Between a robot's shoulder roll drive and its upper arm we need a bracket that turns the load path through 90°.

Datum: shoulder centre, y to the rear, z up. The roll drive's output faces the rear at y 48: 26 mm pilot, six M5 threads on a 48 mm circle, the first on x. Below, the arm's hub is 68 mm across and rises 14 mm from z −73. It has five radial M5 threads at z −65, 60° apart, none at the rear. The arm's next part starts at z −73.5.

The drive barrel and its cap, 54 mm in radius about y, stay still inside while the bracket rolls from −10° to 120°. A collar of 41 mm radius runs along x to the torso. A 5 mm cable must get from the drive's centre to the hub's.

Peak moment is 229 N m. Covered by a 2 mm lid behind, two M3 screws. 40 a year, indoors.

An L does it: an upright web behind the barrel and a foot below it, both 18 mm thick, milled from one block of 7075-T6. A bolted corner would put a joint where the moment is highest.

The foot's top is at z −55, 1 mm outside the cap. In plan it is rounded to 50 mm radius; rolled 10° inward, its edge still clears the torso's collar by about 4 mm.

The web is weakest through the lower pair of drive screws, whose heads are sunk to leave 9 mm. There the section modulus is about 3,450 mm³, so the peak gives 229,000 / 3,450 = 66 MPa. The alloy yields near 500.

The hub sits in a 14 mm deep socket and is held by five countersunk radial screws, so the arm comes off without opening the drive. The sixth place, at the rear, is the cable's way in. From there a 12 mm groove climbs the web to the drive's centre, under a recess for the lid.

A 12 mm chamfer ends the web's rear face at z −61, but the recess and the cable's hole run down to z −70. If the chamfer ran right across, a flat lid's last 7 mm would hang free and leave the hole open from below. So it stops either side of a block 30 mm wide, which carries the rear face on down to z −73. The lid stays flat, closes the cable's way and has a rim of about 3 mm round its lower end.

CAD program (CadQuery, mm):

```python
"""Shoulder yoke."""

import cadquery as cq

LEAD_IN = 0.5  # chamfer on pilots, seats and bores
HUB_D = 68
BARREL_REAR = 48
YOKE_T, YOKE_R, YOKE_TOP, YOKE_FOOT = 18, 50, -55, -73
PILOT_D, OUT_PCD = 26, 48
HUB_T = 14
YOKE_REAR, YOKE_COVER_T = BARREL_REAR + YOKE_T, 2


def rear(y=YOKE_REAR):
    """A sketch plane of (x, z) at y, extruding forward, toward -y."""
    return cq.Workplane("XZ", origin=(0, y, 0))


def yoke_cover_outline(grow):
    """The cover's shape, as a plate let into the rear face."""
    plate = (
        rear().circle((66 + grow) / 2).extrude(YOKE_COVER_T)
        .union(rear().center(0, -29).slot2D(58 + 24 + grow, 24 + grow, 90).extrude(YOKE_COVER_T))
    )
    corners = cq.selectors.BoxSelector((-13, YOKE_REAR - 3, -32), (13, YOKE_REAR + 1, -30))
    return plate.edges("|Y").edges(corners).fillet(5)


r, inner = YOKE_R, BARREL_REAR

side = (
    cq.Workplane("YZ")
    .moveTo(-r, YOKE_TOP)
    .lineTo(-r, YOKE_FOOT)
    .lineTo(YOKE_REAR - 12, YOKE_FOOT)
    .lineTo(YOKE_REAR, YOKE_FOOT + 12)
    .lineTo(YOKE_REAR, r - 4)
    .tangentArcPoint((YOKE_REAR - 4, r), relative=False)
    .lineTo(inner, r)
    .lineTo(inner, YOKE_TOP)
    .close()
    .extrude(r, both=True)
)
front = (
    rear()
    .moveTo(-r, YOKE_FOOT)
    .lineTo(r, YOKE_FOOT)
    .lineTo(r, 0)
    .threePointArc((0, r), (-r, 0))
    .close()
    .extrude(YOKE_REAR + r)
)
plan = (
    cq.Workplane("XY", origin=(0, 0, YOKE_FOOT))
    .moveTo(r, 0)
    .lineTo(r, YOKE_REAR)
    .lineTo(-r, YOKE_REAR)
    .lineTo(-r, 0)
    .threePointArc((0, -r), (r, 0))
    .close()
    .extrude(r - YOKE_FOOT)
)
yoke = side.intersect(front).intersect(plan)

# interrupts the chamfer, to seat the lid's lower end
yoke = yoke.union(
    cq.Workplane("XY").box(30, 12, 12, centered=(True, False, False)).translate((0, YOKE_REAR - 12, YOKE_FOOT))
)

# seat on the roll module's output: pilot bore and counterbored M5 holes
pilot = (
    cq.Workplane("XY")
    .polyline([
        (0, inner),
        (PILOT_D / 2 + LEAD_IN, inner),
        (PILOT_D / 2, inner + LEAD_IN),
        (PILOT_D / 2, YOKE_REAR),
        (0, YOKE_REAR),
    ])
    .close()
    .revolve(360, (0, 0), (0, 1))
)
yoke = (
    yoke.cut(pilot)
    .cut(rear().polarArray(OUT_PCD / 2, 0, 360, 6).circle(5.5 / 2).extrude(YOKE_T))
    .cut(rear().polarArray(OUT_PCD / 2, 0, 360, 6).circle(10 / 2).extrude(YOKE_T - 9))
)

# seat for the twist hub
hub = (
    cq.Workplane("XZ")
    .polyline([
        (0, YOKE_FOOT),
        (HUB_D / 2 + LEAD_IN, YOKE_FOOT),
        (HUB_D / 2, YOKE_FOOT + LEAD_IN),
        (HUB_D / 2, YOKE_FOOT + HUB_T),
        (0, YOKE_FOOT + HUB_T),
    ])
    .close()
    .revolve(360, (0, 0), (0, 1))
)
yoke = yoke.cut(hub)

# radial M5 flush screws into the hub
head_r = HUB_D / 2 + 10.5
flush_hole = (
    cq.Workplane("XY")
    .polyline([
        (head_r - 11.5, 0),
        (head_r - 11.5, 5.5 / 2),
        (head_r - (11.2 - 5.5) / 2, 5.5 / 2),
        (head_r, 11.2 / 2),
        (head_r + 20, 11.2 / 2),
        (head_r + 20, 0),
    ])
    .close()
    .revolve(360, (0, 0), (1, 0))
    .translate((0, 0, YOKE_FOOT + 8))
)
for angle in range(-210, 31, 60):
    yoke = yoke.cut(flush_hole.rotate((0, 0, 0), (0, 0, 1), angle))

# cover and cable way
yoke = (
    yoke.cut(yoke_cover_outline(0.2))
    .cut(rear().center(0, -30).slot2D(60 + 12, 12, 90).extrude(13))
    .cut(rear().center(0, YOKE_FOOT + 8.5).circle(11 / 2).extrude(YOKE_REAR - 25))
)

# tapped M3 holes for the cover, with the drill's run-out
yoke = (
    yoke.cut(rear(YOKE_REAR - YOKE_COVER_T).polarArray(27, 210, 120, 2).circle(3 / 2).extrude(5))
    .cut(rear(YOKE_REAR - 7).polarArray(27, 210, 120, 2).circle(2.5 / 2).extrude(1))
)

result = yoke
```
